A 100 W servo drives a robot's lift screw by belt, and this part holds it to the arm so that the belt can be tightened. Datum: motor axis, z = 0 on the arm's mounting face, with the lift screw toward -x, its axis at (-114.6, 23). Sizes in mm.

- Motor, hanging below z = 0: 40 square, pilot 30 x 2.5, two M4 on 46 at 45° and 225°, driven from below.
- Brake above: two M3 pillars at (0, ±22).
- Arm: M4 threads at (-35.6, 0), (-35.6, 13.5) and (-54.6, 10.5).
- Adjustment: at least 3 mm each way along x.
- A neighbouring motor stands at y 27.
- The pulley must sit low on a 25 mm shaft that also carries the brake's hub.
- Belt pull 49 N at peak; motor and brake weigh about 0.63 kg.
- 1,200 a year.

Shaft length is the scarce thing here, so the part is a flat plate of only 4 mm. It is laser-cut from DC01, tapped and zinc plated (above 3 mm this grade must be agreed with the mill); steel gives the M4 and M3 threads enough hold at that thickness.

A pad of 42 x 52 mm carries the motor and both pillars, and ends 1 mm short of the neighbouring motor. A tongue 27 mm wide reaches over the arm's three threads. There the plate has slots, 4.5 mm wide with 4 mm of travel each way, so the belt can be slackened and passed over the pulley's flanges. The brake holds the lift only through this belt: before the brake is taken off, as it must be to change the belt, or the three screws are loosened, the lift must be lowered to its bottom stop or propped, or it drops with its load.

The centre hole is 30.2 mm and locates the motor's pilot. Strength is no issue: 0.63 kg hanging 35.6 mm from the nearest screws bends the full tongue to about 3 MPa, and the slots leave two thirds of its width. Three screws in a triangle keep the plate from turning under the belt's pull.

The model, in CadQuery:

```python
"""J3 motor plate."""

import math
import cadquery as cq

CLEAR = {3: 3.4, 4: 4.5, 5: 5.5}
MOTOR_100 = {"pilot": 30, "pcd": 46}
LIFT_BELT = {"pitch": 3, "small": 32, "large": 44, "teeth": 116}  # pulls 49 N at peak thrust, of 180 allowed
PLATE_T, PLATE_L, SLIDE = 4, 42, 8  # half a slot's travel slackens a belt enough to pass the flanges
J3_MOTOR_Y = -23
J3_PLATE_SCREWS = [(79, -9.5), (79, -23), (60, -12.5)]
BRAKE_POST_Y = 22
BRAKE_POSTS = [(0, -BRAKE_POST_Y), (0, BRAKE_POST_Y)]


def pitch_r(teeth, pitch):
    return teeth * pitch / (2 * math.pi)


def centres(belt):
    """The distance between the two axes at which a belt is taut."""
    small, large = pitch_r(belt["small"], belt["pitch"]), pitch_r(belt["large"], belt["pitch"])
    free = belt["teeth"] * belt["pitch"] - math.pi * (small + large)
    return (free + math.sqrt(free**2 - 8 * (large - small) ** 2)) / 4


def on_circle(d, count, start=0):
    return [(d / 2 * math.cos(math.radians(start + 360 * k / count)), d / 2 * math.sin(math.radians(start + 360 * k / count))) for k in range(count)]


J3_MOTOR = (math.sqrt(centres(LIFT_BELT) ** 2 - J3_MOTOR_Y**2), J3_MOTOR_Y)
SMALL_MOTOR_SCREWS = on_circle(MOTOR_100["pcd"], 2, 45)


def motor_plate(tongue):
    """A pad for a 40 mm motor and the posts of its brake, and a tongue toward the arm's threads."""
    return (
        cq.Workplane("XY")
        .rect(PLATE_L, 2 * (BRAKE_POST_Y + 4))
        .extrude(PLATE_T)
        .moveTo(tongue[0], tongue[1])
        .rect(-tongue[0], tongue[2] - tongue[1], centered=False)
        .extrude(PLATE_T)
        .edges("|Z")
        .fillet(2.4)
        .pushPoints([(0, 0)])
        .circle(MOTOR_100["pilot"] / 2 + 0.1)
        .cutThruAll()
    )


def from_motor(points, motor):
    return [(x - motor[0], y - motor[1]) for x, y in points]


LIFT_PLATE_THREADS = [(4, SMALL_MOTOR_SCREWS), (3, BRAKE_POSTS)]

plate = (
    motor_plate((-65, -7, 20))
    .pushPoints(from_motor(J3_PLATE_SCREWS, J3_MOTOR))
    .slot2D(SLIDE + CLEAR[4], CLEAR[4])
    .cutThruAll()
)
for m, places in LIFT_PLATE_THREADS:
    plate = plate.pushPoints(places).circle(m / 2).cutThruAll()

result = plate
```
